- Job: close the inner opening of a wound stator slot, so that no wire can work its way into the gap where the rotor turns.
- The opening is 2.8 mm wide, and its edges lie 41.2 mm out from the motor's axis. From them, two lips slope back at 11° to the slot's full width of 12.2 mm.
- The lips are covered with 0.25 mm film, which runs 81 mm along the slot.
- The stator's bore is 40 mm from the axis; nothing may stand inside it.
- It goes in endwise after winding, between the film and the coils, and is then varnished.
- Temperature: class F.
- 12 in a motor, 240,000 a year.

The piece has to slide 81 mm past finished coils without buckling, so it needs more stiffness than the film that lines the slot. I take the same kind of class F polyester laminate at 0.5 mm, and crease it along the middle. The crease makes a shallow V that matches the two 11° lips, and a V resists bending far better than a flat strip.

At 8 mm wide, it laps each lip by 2.6 mm, so it can't drop through the 2.8 mm opening. It is still clear of the slot's flanks. The crease has a 2 mm inside radius, and its lowest point stays more than 1 mm behind the bore.

It is as long as the film, 81 mm, so the wires are covered right to the ends. It is creased from the reel and cut off, with no tool beyond the creasing rolls and a knife.

The part in CadQuery (millimetres):

```python
"""Slot wedge."""

import math
import cadquery as cq

SHEETS = 150
SHEET_T = 0.5
STACK_L = SHEETS * SHEET_T
SLOTS = 12
STATOR_BORE = 80
TOOTH_W, TOOTH_TIP, TOOTH_NECK, YOKE = 10, 40.2, 42.3, 53  # the last three: from the axis
SLOT_OPENING = 2.8
LINER_T, LINER_R, CUFF = 0.25, 0.3, 3  # a liner stands 3 proud of the stack at both ends: the creepage to earth
LINER_L = STACK_L + 2 * CUFF
WEDGE_T, WEDGE_W, WEDGE_R = 0.5, 8, 2
GLUE = 0.03


def beside(line, off):
    """A line of corners, moved by off to its left."""
    lefts = [cq.Vector(a[1] - b[1], b[0] - a[0]).normalized() for a, b in zip(line, line[1:])]
    shifts = [(a + b) * (off / (1 + a.dot(b))) for a, b in zip(lefts[:1] + lefts, lefts + lefts[-1:])]
    return [(c[0] + s.x, c[1] + s.y, *c[2:]) for c, s in zip(line, shifts)]


def folded(line, thick):
    """The corners of a strip that lies to the left of a line and turns left; a third number is a fold's inside radius."""
    return [(x, y, *[r + thick for r in fold]) for x, y, *fold in line] + beside(line, thick)[::-1]


def slot_corners():
    """The slot between the tooth on +x and the next, as its punch cuts it."""
    half = math.radians(180 / SLOTS)
    lip = lambda x: x * math.tan(half) - SLOT_OPENING / 2 / math.cos(half)
    near = [(STATOR_BORE / 2 - 3, lip(STATOR_BORE / 2 - 3), 0.5), (TOOTH_TIP, lip(TOOTH_TIP), 0.3), (TOOTH_NECK, TOOTH_W / 2, 0.5), (YOKE, TOOTH_W / 2, 0.5)]
    c, s = math.cos(2 * half), math.sin(2 * half)
    return near + [(YOKE, YOKE * math.tan(half), 2)] + [(x * c + y * s, x * s - y * c, r) for x, y, r in reversed(near)]


def liner_line():
    """The outside of a slot liner, from one lip of the slot round to the other; x is the slot's middle."""
    c, s = math.cos(math.pi / SLOTS), math.sin(math.pi / SLOTS)
    lip, neck, heel, middle, *rest = [(x * c + y * s, y * c - x * s) for x, y, _ in slot_corners()[1:-1]]
    return beside([lip, (*neck, LINER_R), (*heel, LINER_R), (*middle, 2), (*rest[0], LINER_R), (*rest[1], LINER_R), rest[2]], GLUE)


def wedge_line():
    """The wedge's face that lies on both lips of the liner."""
    (x0, y0), (x1, y1, _) = beside(liner_line(), LINER_T + GLUE)[:2]
    across = lambda y: x0 + (x1 - x0) * (y + y0) / (y0 - y1)
    return [(across(WEDGE_W / 2), WEDGE_W / 2), (across(0), 0, WEDGE_R), (across(WEDGE_W / 2), -WEDGE_W / 2)]


corners = folded(wedge_line(), WEDGE_T)
wedge = cq.Workplane("XY").polyline([c[:2] for c in corners]).close().extrude(LINER_L / 2, both=True)
for x, y, *fold in corners:
    if fold:
        wedge = wedge.edges("|Z").edges(cq.selectors.NearestToPointSelector((x, y, 0))).fillet(fold[0])

result = wedge
```
